Powder returning from a spray booth's cyclone has to cross the hollow rear of a feed cabinet. This part leads it from a hose outside to a hose inside. It passes two parallel upright steel walls, each 2 mm thick, through aligned 51 mm holes; the inner wall's front face and the outer wall's rear face are 300 mm apart. Both hoses fit a 50.8 mm tube and need at least 40 mm to grip beyond each wall. The bore should be 45 mm or more, straight and free of steps, since charged powder flows through it all day. It must conduct to the earthed walls and bear the tug of the hoses. The yearly need is 200.

A straight piece of 50.8 × 1.5 mm steel tube does the whole job. It has the outside diameter that the hoses fit, and its 47.8 mm bore is above the 45 mm asked, with no step inside.

The length is 400 mm: 300 between the outer faces of the two walls, and 50 mm standing out at each end for a hose, against the 40 mm needed. The 51 mm holes leave 0.1 mm all round, close enough to weld the tube to both walls. Two welds 300 mm apart take the pull of the hoses and earth the pipe.

S235 welds readily to the sheet walls. The tube is only sawn to length, and is powder coated together with the cabinet after welding, with a plug in each end: the bore must stay bare, or the coating would insulate the charged powder from earth. No beads or flanges are formed on the ends.

CAD program (FreeCAD, mm):

```python
"""Recovery pipe, drawn along z though it lies level in the cabinet. z = 0 is its end outside; the outer wall's rear face is at z = 50, the inner wall's front face at z = 350."""

import FreeCAD as App
import Part
from FreeCAD import Vector

SIEVE_T = 1.5
ELBOW_D = 50.8
RECOVERY_L = 400


def make_ring(bore, d, length):  # a plain tube, from z = 0 up
    return Part.makeCylinder(d / 2, length).cut(Part.makeCylinder(bore / 2, length))


result = make_ring(ELBOW_D - 2 * SIEVE_T, ELBOW_D, RECOVERY_L)
Part.show(result)
```
